- The tray locates a robot's battery on the hull's steel floor. A separate strap holds the battery down and fore and aft.
- Battery: 130 mm along the robot, 250 across, 120 high, 5 kg. It stands on a 3 mm foam pad and is lowered in from above, often without a clear view.
- Datum: middle of the floor's upper face.
- Cross members on the floor leave 136 mm free along the robot, ±68 from the middle.
- Chain guards hang on both sides, inner faces 129.5 mm from the middle, lower edges 28 mm above the floor. The battery passes between them on its way down.
- Sideways load: 5 kg at 3 g, about 150 N.
- Some rainwater may reach the floor and must not collect under the battery.
- 200 a year.

Only sideways location is asked, so the tray is a shallow trough with open ends, and water runs out of it. It is bent from 1.5 mm S235 and welded to the floor.

The trough is 252 mm wide inside, 1 mm more than the battery on each side. It is 120 mm long, which leaves 8 mm to each cross member for welding.

The sides rise straight for 12 mm and then flare out by 4.5 mm up to a height of 22 mm. At the top their inner faces are about 130.4 mm from the middle, just outside the guards' faces at 129.5. A battery that slides down along a guard therefore lands inside the lip. The lips end about 5 mm below the guards.

With 150 N acting 12 mm up, the side sees 1,800 N mm over 120 x 1.5 mm: 40 MPa.

The model, in FreeCAD:

```python
"""Battery tray. Its lips flare out under the chain guards, and lead the battery in."""

import math
import FreeCAD as App
import Part
from FreeCAD import Vector

SHEET, SHEET_R = 2, 2
BATTERY = (130, 250, 120)
CRADLE_T = 1.5
CRADLE_H = 22
CRADLE_KNEE = 12
CRADLE_FLARE = 4.5


def outline(*corners):
    """A face in the YZ plane through corners (y, z), or (y, z, radius) where one is rounded."""
    points = [Vector(0, c[0], c[1]) for c in corners]
    bends = []
    for i, (y, z, *radius) in enumerate(corners):
        p = points[i]
        if not radius:
            bends.append((p,))
            continue
        r = radius[0]
        back = (points[i - 1] - p).normalize()
        ahead = (points[(i + 1) % len(points)] - p).normalize()
        angle = back.getAngle(ahead) / 2
        reach = r / math.tan(angle)
        middle = (back + ahead).normalize() * (r / math.sin(angle) - r)
        bends.append((p + back * reach, p + middle, p + ahead * reach))
    edges = []
    for a, b in zip(bends[-1:] + bends, bends):
        edges.append(Part.LineSegment(a[-1], b[0]).toShape())
        if len(b) == 3:
            edges.append(Part.Arc(*b).toShape())
    return Part.Face(Part.Wire(edges))


def folded(points, t=SHEET, r=SHEET_R):
    """The section of a bent sheet: one face runs through the points, and the metal lies to their left."""
    p = [Vector(0, y, z) for y, z in points]
    ways = [(b - a).normalize() for a, b in zip(p, p[1:])]
    left = [Vector(0, -w.z, w.y) for w in ways]
    near, far = [], []
    for q, m, n in zip(p, left[:1] + left, left + left[-1:]):
        inside = q + (m + n) * (t / (1 + m.dot(n)))
        turn = m.cross(n).x
        radii = [(), ()] if abs(turn) < 1e-9 else [(r + t,), (r,)] if turn > 0 else [(r,), (r + t,)]
        near.append((q.y, q.z, *radii[0]))
        far.append((inside.y, inside.z, *radii[1]))
    return outline(*near, *far[::-1])


half = BATTERY[1] / 2 + 1 + CRADLE_T
lip = [(half, 0), (half, CRADLE_KNEE), (half + CRADLE_FLARE, CRADLE_H)]
section = folded([(-y, z) for y, z in lip[::-1]] + lip, CRADLE_T, CRADLE_T)
length = BATTERY[0] - 10
tray = section.translated(Vector(-length / 2, 0, 0)).extrude(Vector(length, 0, 0))

result = tray
Part.show(result)
```
